Job: close the top of a round switch housing, and form the upper lip of the ring track in which two switch carriers are clamped. It must push on and pull off by hand, without tools.

Heights are from the top of the housing's neck. The neck is 20.6 mm outside and 18.2 mm inside, with an inner bead of 17.2 mm diameter, 5 mm down, with a gentle lead-in above and a 45 degree slope below. A shaft tip turns inside the neck, 10.5 mm down. The lower lip of the track ends 7.5 mm down; it is 31.5 mm outside and 13.8 mm in inner radius.

Between the lips the carriers' 4.6 mm stems must slide. Behind them sit heads 9.6 mm high, with an outer face of 13.8 mm radius. Each clamped head pulls outward on the upper lip with about 150 N. Indoor use, 5 to 60 °C. We need 6,000 a year.

A cap that comes off by hand needs springy fingers, so I mould it in acetal.

Four fingers, each 26 degrees wide and 1.3 mm thick, reach 7.5 mm into the neck and stay 3 mm above the shaft tip. They measure 17.9 mm over their faces, so each bends in 0.35 mm to pass the 17.2 mm bead. Taken as a flat strip, that strains the root by 1.5 x 1.3 x 0.35/5.4² = 2.3 %, which acetal stands for a moment. A notch in each finger then sits on the bead. Its 45 degree lower flank lets go at a pull.

The skirt reaches 2.5 mm below the neck's top, which leaves a 5 mm slot for the 4.6 mm stems. Its inside has the heads' 13.8 mm radius, and its wall is about 1.85 mm thick. The outside is 31.3 mm, just under the lower lip, so the carriers don't catch on it. The shoulder slopes and has 72 fine flutes.

The model, in FreeCAD:

```python
"""Cap. Its notched fingers snap over the neck's bead, and let go at a pull on 45 degree flanks; its skirt is the upper lip of the T-track.
Drawn upright from the skirt's lower edge at z = 0; the top of the neck is at z = 2.5."""

import math
import FreeCAD as App
import Part
from FreeCAD import Vector

DRAFT = 1
LEAD_IN = 0.3
CAST_R = 0.8
LIP_R = 13.8
CAP_D, CAP_H, CAP_T, CAP_DISH_D, CAP_DISH = 31.3, 4.4, 1.9, 21, 0.3
CAP_CROWN_D, CAP_FALL, FLUTES, FLUTE_L, FLUTE_DEPTH = 23, 0.8, 72, 3, 0.2  # its sloping, finely fluted shoulder
FINGERS, FINGER_ANGLE, FINGER_D, FINGER_T, FINGER_L = 4, 26, 17.9, 1.3, 7.5  # the cap's snap fingers
BEAD_D, BEAD_AT, BEAD_LEAD = 17.2, 5, 1.2  # the bead in the neck, its depth under the mouth and its lead-in

ORIGIN, Z = Vector(0, 0, 0), Vector(0, 0, 1)


def slope(angle):
    return math.tan(math.radians(angle))


def half_section(*points):
    """A closed outline of (radius, z), to revolve about z."""
    corners = [Vector(r, 0, z) for r, z in points]
    return Part.Face(Part.makePolygon(corners + corners[:1]))


def polar(shape, count, start):
    """Copies of the shape, evenly spaced about z from the start angle."""
    return [shape.rotated(ORIGIN, Z, start + i * 360 / count) for i in range(count)]


skirt, lean = CAP_H - CAP_T, slope(DRAFT)
face, catch, tip = FINGER_D / 2, skirt - BEAD_AT, skirt - FINGER_L
root, rim = face + (BEAD_AT - BEAD_LEAD) * lean, CAP_D / 2 - (CAP_H - CAP_FALL) * lean

outside = half_section((0, 0), (CAP_D / 2, 0), (rim, CAP_H - CAP_FALL), (CAP_CROWN_D / 2, CAP_H), (0, CAP_H))
cap = outside.revolve(ORIGIN, Z, 360)
cap = cap.makeFillet(CAST_R, [e for e in cap.Edges if abs(e.CenterOfMass.z - (CAP_H - CAP_FALL)) < 1e-3])

down = Vector(rim - CAP_CROWN_D / 2, 0, -CAP_FALL).normalize()  # down the shoulder
out = Vector(-down.z, 0, down.x)  # square to the shoulder
across = Vector(0, 1, 0)
start = Vector(CAP_CROWN_D / 2, 0, CAP_H) + down * LEAD_IN
notch = [start - out * FLUTE_DEPTH,
         start + across * (2 * FLUTE_DEPTH) + out * FLUTE_DEPTH,
         start - across * (2 * FLUTE_DEPTH) + out * FLUTE_DEPTH]
flute = Part.Face(Part.makePolygon(notch + notch[:1])).extrude(down * FLUTE_L)
cap = cap.cut(polar(flute, FLUTES, 180 / FLUTES))

cap = cap.cut(Part.makeCone(CAP_DISH_D / 2, CAP_DISH_D / 2 + CAP_DISH, CAP_DISH, Vector(0, 0, CAP_H - CAP_DISH)))
cap = cap.cut(Part.makeCone(LIP_R, LIP_R - skirt * lean, skirt))

finger = half_section((root, skirt), (face, catch + BEAD_LEAD), (BEAD_D / 2, catch), (face, catch + BEAD_D / 2 - face),
                      (face, tip + BEAD_LEAD), (BEAD_D / 2 - 0.1, tip), (root - FINGER_T + FINGER_L * lean / 2, tip),
                      (root - FINGER_T, skirt)).revolve(ORIGIN, Z, FINGER_ANGLE)
cap = cap.fuse(polar(finger, FINGERS, (360 / FINGERS - FINGER_ANGLE) / 2))

result = cap.removeSplitter()
Part.show(result)
```
